- Job: carry current between a small motor and a circuit board in a solar toy that pupils solder together by hand.
- Datum: board underside at z = 0, motor centreline at x = 0, z up. Both ends lie in the plane y = 0.
- Motor end: an upright tab 0.2 mm thick, centred at x = 1.4, with a 0.7 mm hole at z = -3.6.
- Board end: a solder pad 3 mm square, centred at x = 11.
- The motor's rubber sleeve starts at y = 0.7 and reaches x = 3.5.
- A bare steel wire, 1 mm thick, runs straight from (5, -3.5, -0.55) to (20.3, 12.5, -18.6). Stay at least 1 mm away from it.
- Current: 35 mA running, 45 mA stalled, at 2 V. The motor shakes at 8,000 rpm.
- 5 to 60 °C, indoors and in sun.
- 10,000 a year.

The current is tiny, so handling decides the wire. Tinned copper of 0.5 mm takes solder at once, keeps its shape in a pupil's fingers and passes the 0.7 mm hole with 0.1 mm all round. Its resistance is about 1 mΩ, which costs nothing at 45 mA.

The lead is cut and bent on a wire former. It has two bends of 53° in one plane, each at 1 mm radius. The inner end reaches x = 0.7, which is 0.6 mm past the tab. The wire then climbs to the board and lies flat, with its last 2 mm on the pad. It sits 0.05 mm off the board so that solder can run under it.

Staying in the plane y = 0 keeps it 0.45 mm from the rubber. The climb between x = 3.5 and 6 passes the steel wire with 1.7 mm to spare. The cut length is about 12.3 mm.

CAD program (build123d, mm):

```python
"""Motor lead."""

import math
from build123d import *

PAD_X = 11
BOND_LINE = 0.05  # solder between the lead and the board
GLUE_FILM = 0.1  # left under a flat face that is pressed home
SLEEVE_W = 7
MOTOR_Z = -GLUE_FILM - SLEEVE_W / 2
LEAD_D = 0.5
LEAD_Z = -LEAD_D / 2 - BOND_LINE
LEAD_PATH = [(0.7, 0, MOTOR_Z, 0), (3.5, 0, MOTOR_Z, 1), (6, 0, LEAD_Z, 1), (PAD_X + 0.5, 0, LEAD_Z, 0)]


def wire_path(corners):
    """Straights and arcs through the corners (x, y, z, bend radius) of a bent wire."""
    points = [Vector(corner[:3]) for corner in corners]
    with BuildLine() as path:
        start = points[0]
        for before, point, after, corner in zip(points, points[1:], points[2:], corners[1:]):
            way_in, way_out = (point - before).normalized(), (after - point).normalized()
            setback = corner[3] * math.tan(math.radians(way_in.get_angle(way_out) / 2))
            Line(start, point - way_in * setback)
            start = point + way_out * setback
            TangentArc(point - way_in * setback, start, tangent=way_in)
        Line(start, points[-1])
    return path.wire()


corners = LEAD_PATH
d = LEAD_D

path = wire_path(corners)
with BuildPart() as wire:
    with BuildSketch(Plane(path @ 0, z_dir=path % 0)):
        Circle(d / 2)
    sweep(path=path)

result = wire.part
```
